Inside a cable gland, this piece grips a plastic-jacketed lead 7.5 mm across, so that a pull of 100 N or a twist doesn't reach the soldered cores. It stands on a rubber seal of 10.9 mm outside and 7.3 mm hole, and presses it down evenly. Above it, the gland nut has an inner cone that narrows from a radius of 5.25 mm, 0.7 mm above the seal, to 4.1 mm, 3.0 mm above it. Tightening the nut pushes down with about 250 N. The gland sits on a motor near 93 °C, and 20,000 pieces are needed a year.

The grip has to come from the nut's own travel, so the piece is a slit ring with a cone that matches the nut's: 0.5 mm of radius for each mm of height. Without friction, 250 N on that slope squeezes inward with 250 / 0.5 = 500 N. A pull on the lead draws the ring further into the cone and tightens it.

Eight rounded claws inside reach a 6.9 mm circle, 0.3 mm into the jacket. They run along the lead, so their flanks resist twist and their ends resist pull. The bore between them is 7.6 mm and clears the jacket until the nut is tight. The nut's cone then closes the ring by 5.35 - 5.25 = 0.1 mm of radius: the claws stand 0.4 mm in the jacket, and the bore, now 7.4 mm, touches it. This takes 2π × 0.1 = 0.6 mm of the slit's width.

The ring must flex, so it is unfilled PA6. A 1.2 mm slit lets it open over the lead and close again. The foot is 10.7 mm across with a 0.7 mm rim and covers nearly all of the seal. At 2.4 mm high, the piece stays clear of the cone's narrow end. Every feature runs along the axis, so a plain two-part mould makes it.

The model, in CadQuery:

```python
"""Gland collet. A slit cone with claws, which hold the lead against pull and twist. A pull draws it further into the nut's cone."""

import cadquery as cq

CONE_SLOPE = 0.5
COLLET_D, COLLET_BORE, COLLET_H, COLLET_RIM, COLLET_SLIT = 10.7, 7.6, 2.4, 0.7, 1.2
CLAWS, CLAW_W, CLAW_D = 8, 1, 6.9  # as moulded, they reach 0.3 into the jacket


def half_section(corners):
    """Half a section through the z axis, from corners (r, z), to be revolved."""
    return cq.Workplane("XZ").polyline(corners).close()


outer, top = COLLET_D / 2, COLLET_D / 2 - CONE_SLOPE * (COLLET_H - COLLET_RIM)
claws = (
    cq.Workplane("XY")
    .polarArray((CLAW_D + CLAW_W) / 2, 180 / CLAWS, 360, CLAWS)
    .circle(CLAW_W / 2)
    .extrude(COLLET_H)
)
slit = cq.Workplane("XY").box(COLLET_SLIT, COLLET_D, COLLET_H, centered=(True, False, False))
collet = (
    half_section([(COLLET_BORE / 2, 0), (outer, 0), (outer, COLLET_RIM), (top, COLLET_H), (COLLET_BORE / 2, COLLET_H)])
    .revolve(360, (0, 0, 0), (0, 1, 0))
    .union(claws)
    .cut(slit)
)

result = collet
```
